A drone's outer arm folds sideways by 112 degrees on this piece. Datum: arm straight, x outward along its axis, y toward the pivot, z up.

- Pivot: vertical 5.97 mm pin at x 0, y 23, in bushes whose ends face each other at z ±16.1.
- Fixed half: a trough of 33.4 mm bore round the x axis, from x -8.6, with flat faces at y 8.5 from x 7.5 outward. Beyond these faces the space is yours. Inboard of x 7.5 two ears carry the bushes, and leave you z ±16.7 between them.
- Lock sleeve over both halves: bore 39.8 mm, right-hand thread 42 x 6 with 60 degree flanks, three turns from x 12. Its 45 degree cone starts at x 47.8 and ends in a 33.8 mm lip, whose O-ring grips 33 mm.
- Outer tube: 30 mm carbon with an insulating outer ply of glass, bonded, with a 3 x 6 mm pin through its wall on the +y side, 24 mm from its end. Three leads pass through.

The rotor at x 372 lifts with up to 96 N. Outdoors, washed daily. 12,000 a year.

The form is a barrel that lies in the trough, a back that completes the sleeve's thread, and a knuckle on the pin. At this volume it is die-cast in A380, with a slide from each end for the bore.

The barrel is 33 mm, 0.2 mm clear of the trough all round. It stays clear when the sleeve's cone wedges the halves together, as the back then bears on the flat faces at y 8.5. The back, beyond y 8.5, is 39.4 mm across and carries its third of the thread as cast ridges. It ends at x 48 in a shoulder for the cone.

Fits can't be left as cast. The barrel's trough side and the knuckle's pads have 0.4 mm of stock and are milled, the pivot is reamed to 6 mm, and the tube's seat is bored to 30.25 mm, 50 mm deep. The knuckle is 32 mm high, 0.1 mm from each bush.

Outside the shoulder only a 1.4 mm wall remains. There 31 N m on 1,037 mm³ gives 30 MPa, not counting the tube.

CAD program (CadQuery, mm):

```python
"""Moving hinge."""

from math import radians, tan
import cadquery as cq

FOLD_Y = 23
DRAFT = 1
FLANGE_X = (-5, 7.5)
BARREL_D = 33
BARREL_X = (-8, 64)
SPLIT_Y = 8.5
CORE_D, SEAT_X, LOOM_BORE = 39.4, 48, 27
LOCK_D, LOCK_PITCH, LOCK_START, LOCK_TURNS, LOCK_TIP = 42, 6, 12, 3, 1.4
LUG_R, LUG_Z, PIN_D = 6.5, 16, 6
LUG_PAD = 10.6
PAD_RISE = 0.5
KEY_X = 38
OUTER = 30
TUBE_SEAT = 14


def spun(outline):
    """An outline of (radius, length) revolved about X."""
    return cq.Workplane("XZ").polyline([p[::-1] for p in outline]).close().revolve(360, (0, 0, 0), (1, 0, 0))


def lock_turn(sweep_angle, major, tip):
    """Part of a turn of the lock thread: right hand, 42 x 6, flanks at 60 degrees."""
    r = CORE_D / 2 - 0.4
    foot = tip / 2 + (major / 2 - r) * tan(radians(30))
    path = cq.Wire.makeHelix(LOCK_PITCH, LOCK_PITCH * sweep_angle / 360, r)
    return (
        cq.Workplane("XZ")
        .polyline([(r, -foot), (major / 2, -tip / 2), (major / 2, tip / 2), (r, foot)])
        .close()
        .sweep(path, isFrenet=True)
    )


def lock_ridges(start, sweep_angle):
    """One half of the fold's share of the thread, from an angle to +y."""
    ridge = lock_turn(sweep_angle, LOCK_D, LOCK_TIP).val()
    along_x = cq.Location(cq.Plane.named("YZ"))
    turned = cq.Location(cq.Vector(0, 0, 0), cq.Vector(0, 0, 1), start)
    return [
        ridge.moved(along_x * cq.Location(cq.Vector(0, 0, LOCK_START + LOCK_PITCH * (k + start / 360))) * turned)
        for k in range(LOCK_TURNS)
    ]


r, seat, lug_top = BARREL_D / 2, SEAT_X + (CORE_D - BARREL_D) / 2, LUG_Z - PAD_RISE

# back: the threaded core, kept above the drafted split
back = spun([
    (0, FLANGE_X[1] + 0.3), (r, FLANGE_X[1] + 0.3), (CORE_D / 2, FLANGE_X[1] + 1.3),
    (CORE_D / 2, SEAT_X), (r - 0.5, seat + 0.5), (0, seat + 0.5),
])
for ridge in lock_ridges(-72, 144):
    back = back.union(cq.Workplane(obj=ridge))

slope = tan(radians(DRAFT))
split_mid, split_side = SPLIT_Y - 16.8 * slope, SPLIT_Y + (25 - 16.8) * slope
back = back.intersect(
    cq.Workplane("YZ")
    .polyline([(split_mid, 0), (split_side, -25), (30, -25), (30, 25), (split_side, 25)])
    .close()
    .extrude(60)
)

# knuckle: one half of the lug with its pivot pad and pocket, mirrored
pocket = (
    cq.Workplane("XY", origin=(0, (SPLIT_Y + 3.5 + FOLD_Y - 5.8) / 2, -lug_top))
    .rect(7.2, FOLD_Y - 5.8 - (SPLIT_Y + 3.5))
    .extrude(lug_top - 5, taper=2.5)
    .mirror("XY")
)
pivot_pad = (
    cq.Workplane("XY", origin=(0, FOLD_Y, LUG_Z - 2 * PAD_RISE))
    .circle(LUG_PAD / 2)
    .extrude(2 * PAD_RISE, taper=3)
)
knuckle = (
    cq.Workplane("XY")
    .moveTo(-LUG_R, SPLIT_Y + 1)
    .lineTo(LUG_R, SPLIT_Y + 1)
    .lineTo(LUG_R, FOLD_Y)
    .threePointArc((0, FOLD_Y + LUG_R), (-LUG_R, FOLD_Y))
    .close()
    .extrude(lug_top, taper=2)
    .union(pivot_pad)
    .cut(pocket)
    .mirror("XY", union=True)
)

hinge = spun([
    (0, BARREL_X[0]), (r - 1.1, BARREL_X[0]), (r, BARREL_X[0] + 6.5),
    (r, BARREL_X[1] - 1.5), (r - 0.5, BARREL_X[1]), (0, BARREL_X[1]),
]).union(back).union(knuckle)

# loom bore, then the tube's seat with its drill point
tube_r = (OUTER + 0.25) / 2
hinge = hinge.cut(spun([
    (0, BARREL_X[0]), (LOOM_BORE / 2 + 0.45, BARREL_X[0]), (LOOM_BORE / 2, TUBE_SEAT), (0, TUBE_SEAT),
]))
hinge = hinge.cut(spun([
    (0, BARREL_X[1]), (tube_r, BARREL_X[1]), (tube_r, TUBE_SEAT), (0, TUBE_SEAT - 0.6 * tube_r),
]))

# pivot pin and key holes
hinge = hinge.cut(
    cq.Workplane("XY", origin=(0, FOLD_Y, 0)).circle(PIN_D / 2).extrude(LUG_Z + 2, both=True)
)
hinge = hinge.cut(
    cq.Workplane("XZ", origin=(KEY_X, 0, 0)).circle(3.1 / 2).extrude(-(CORE_D / 2 + 1))
)

result = hinge
```
